This shaft carries a robot's wheel and turns it from a planetary gear. Four per machine, 6,000 a year.

Measure z outward from the floor of the gear carrier's blind bore.
- Carrier: bore 22, to z = 20.5, with two opposite 6 mm keyways.
- Bearings: two 6205 (25 × 52 × 15), at z = 23 to 38 and 49 to 64.
- Wheel hub: bore 22, z = 64 to 91, two opposite 6 mm keyways. It must come off with hand tools.
- The tyre's outer face is at z = 117. Nothing may stand beyond it.

Torque reaches 80 N·m either way, at up to 71 rpm. The wheel presses with up to 596 N at z = 62, three times that in a rut. In a skid turn 417 N pushes sideways at the tread, 203 mm from the axis. A seal on the hub keeps water out.

Torque and the sideways push both pass the hub's seat. The push alone makes 417 × 0.203 = 85 N·m of bending. Two keyways 3.5 mm deep leave 15 mm between their floors. Counting only that round core, 80 N·m gives 121 MPa of shear and the push 255 MPa of bending. Together that is about 330 MPa, which heat-treated 42CrMo4 carries.

The shaft is 115 mm long and turned from bar at both ends. Its middle is a 31 mm collar, 11 mm long, and each bearing seats against one side of it. The 25 mm journals and 22 mm ends are ground in one holding, so they run true to each other.

Two opposite keys at each end halve the load on each key. The inner keyways run out through the shaft's end, because the carrier's bore is short. Outside the hub is an M16 × 1.5 thread with a relief groove: one nut holds the hub, and a spanner frees it.

The outer keyways and their keys are 22 mm long. At 25 mm the keyways would stop 0.5 mm short of the seat's outer end, and the chamfer there would thin that wall to a knife edge, which would break out. At 22 mm the wall is 3.5 mm. Each key bears on 16 × 2.5 mm with 3,640 N, or 91 MPa, which steel carries.

The model, in CadQuery:

```python
"""Output shaft. Its z = 0 is its inner end, which is z = 1 in the brief.
The stations below, from SHAFT_AT to HUB_END, count from the machine's middle plane: they are the brief's z plus 281."""

import cadquery as cq

SIDES = (-1, 1)
UP = (0, 0, 1)
SHAFT_GRIP = 0.003
SHAFT_AT = 282
SHAFT_END = 397
STUB_D = 22
KEY = 6
KEYS_LONG = (25, 22)  # inner and outer keyways; the outer ones leave a wall of 3.5 at the seat's end
KEYS_AT = (289, 356.5)
OUTPUT_BEARINGS = (304, 330)
HUB_AT = 345
HUB_END = 372
B6205 = (25, 52, 15, 33.6)

KEY_FLOOR = STUB_D / 2 - 3.5
OUTPUT_STEPS = [z - SHAFT_AT for z in (OUTPUT_BEARINGS[0] - 2, OUTPUT_BEARINGS[0] + B6205[2], OUTPUT_BEARINGS[1], HUB_AT - 0.5, HUB_END - 1, SHAFT_END)]
THREAD_RELIEF = (3.15, 13.7)


def output_shaft_profile():
    a, b, c, d, e, end = OUTPUT_STEPS
    stub, journal = STUB_D / 2 - 0.01, B6205[0] / 2 + SHAFT_GRIP
    return [
        (STUB_D / 2 - 0.5, 0), (stub, 0.5), (stub, a),
        (12, a), (journal, a + 0.5), (journal, b),
        (15, b), (15.5, b + 0.5), (15.5, c - 0.5), (15, c),
        (journal, c), (journal, d - 0.5), (12, d),
        (stub, d), (stub, e - 0.5), (STUB_D / 2 - 0.5, e),
        (8, e), (8, end - 1.2), (6.8, end),
    ]


wide, floor = THREAD_RELIEF
part = (
    cq.Workplane("XZ")
    .polyline([(0, 0), *output_shaft_profile(), (0, OUTPUT_STEPS[-1])])
    .close()
    .revolve(360, (0, 0, 0), (0, 1, 0))
)
relief = (
    cq.Workplane("XY", origin=(0, 0, OUTPUT_STEPS[4]))
    .circle(9)
    .circle(floor / 2)
    .extrude(wide)
)
part = part.cut(relief)

for at, long in zip(KEYS_AT, KEYS_LONG):
    for s in SIDES:
        seat = cq.Plane(origin=(0, s * KEY_FLOOR, at - SHAFT_AT), xDir=UP, normal=(0, s, 0))
        part = part.cut(cq.Workplane(seat).slot2D(long, KEY).extrude(KEY))

result = part
```
